Two sprung road-wheel arms of a tracked robot swing on an 8 mm hardened dowel, and this piece holds that dowel out from the hull's side wall. With the dowel's axis as datum, the wall's lower edge is 7.5 mm above it, and the wall has M6 nuts 36.5 and 53.1 mm above. The upper bolt also carries a track roller. A 6 mm stop pin for the arms stands 19 mm above the dowel, in front of the wall. The inner arm's bearing begins 10 mm from the wall's face, and the track's upper run passes 65 mm above the datum.

The wheels can push upward with 194 N, centred 29 mm from the wall, and more when the robot drops off a kerb. Make 2,400 a year for dry, dusty ground.

The dowel sticks out as a cantilever, so its seat decides the part. Pressed through the full 10 mm between wall and arm, the seat sees a moment of 194 × 24 = 4,656 N mm. Its edge pressure is 6 × 4,656 / (8 × 10²) plus 2 for the direct load, or 37 MPa. 6061-T6 aluminium bears that with plenty left for a landing.

A plain bar of 16 × 10 mm, sawn to 71 mm, then needs only four holes. It leaves 4 mm of metal on each side of the dowel and ends 4 mm below the track's upper run.

The two press holes are reamed 0.02 mm under the pins' nominal size and have 0.3 mm lead-ins. Both go right through. The dowel may stand out behind, because it lies below the wall's edge, while the stop pin must end flush. The bolt holes are 6.4 mm.

The model, in FreeCAD:

```python
"""Hanger."""

import math
import FreeCAD as App
import Part
from FreeCAD import Vector

DECK = 113  # top of the lid above the ground
WALL_OUT = 96.5
TRACK_X = 125.5
PITCH = 10.6
LINK_IN = 1.9
CLEAT = 2.6
DRIVE_Z = DECK - 28
TEETH = 12
PITCH_R = PITCH / 2 / math.sin(math.pi / TEETH)
LEAD_IN = 0.3
SHIM = 3
WHEEL_D = 24
WHEEL_SPAN = 18
WHEEL_Z = CLEAT + LINK_IN + WHEEL_D / 2
LEG = (-24, -22)
ARM_T = 6
PIVOT_Z = WHEEL_Z - LEG[1]
PIVOT_D = 8
STOP_D = 6
DOWEL_PRESS = 0.02
BUSH_FLANGE = (15, 1)
STOP_R = 19
ARM_GAP = WHEEL_SPAN + 2 * SHIM
ARM_IN = TRACK_X - ARM_GAP / 2 - ARM_T
HANGER_W, HANGER_L, HANGER_FOOT, HANGER_SCREW_Z = 16, 71, 10, 75  # a bar on the wall carries each set and a return roller
HANGER_T = ARM_IN - BUSH_FLANGE[1] - WALL_OUT
CLEAR = {3: 3.4, 4: 4.5, 6: 6.4}
TOP_RUN = DRIVE_Z + PITCH_R
ROLLER_Z = TOP_RUN - LINK_IN - WHEEL_D / 2
HANGER_HOLES = [(0, PIVOT_D - DOWEL_PRESS), (STOP_R, STOP_D - DOWEL_PRESS), (HANGER_SCREW_Z - PIVOT_Z, CLEAR[6]), (ROLLER_Z - PIVOT_Z, CLEAR[6])]

hanger = Part.makeBox(HANGER_W, HANGER_L, HANGER_T, Vector(-HANGER_W / 2, -HANGER_FOOT, 0))
for y, d in HANGER_HOLES:
    hanger = hanger.cut(Part.makeCylinder(d / 2, HANGER_T, Vector(0, y, 0)))
    hanger = hanger.cut(Part.makeCone(d / 2, d / 2 + LEAD_IN, LEAD_IN, Vector(0, y, HANGER_T - LEAD_IN)))

result = hanger
Part.show(result)
```
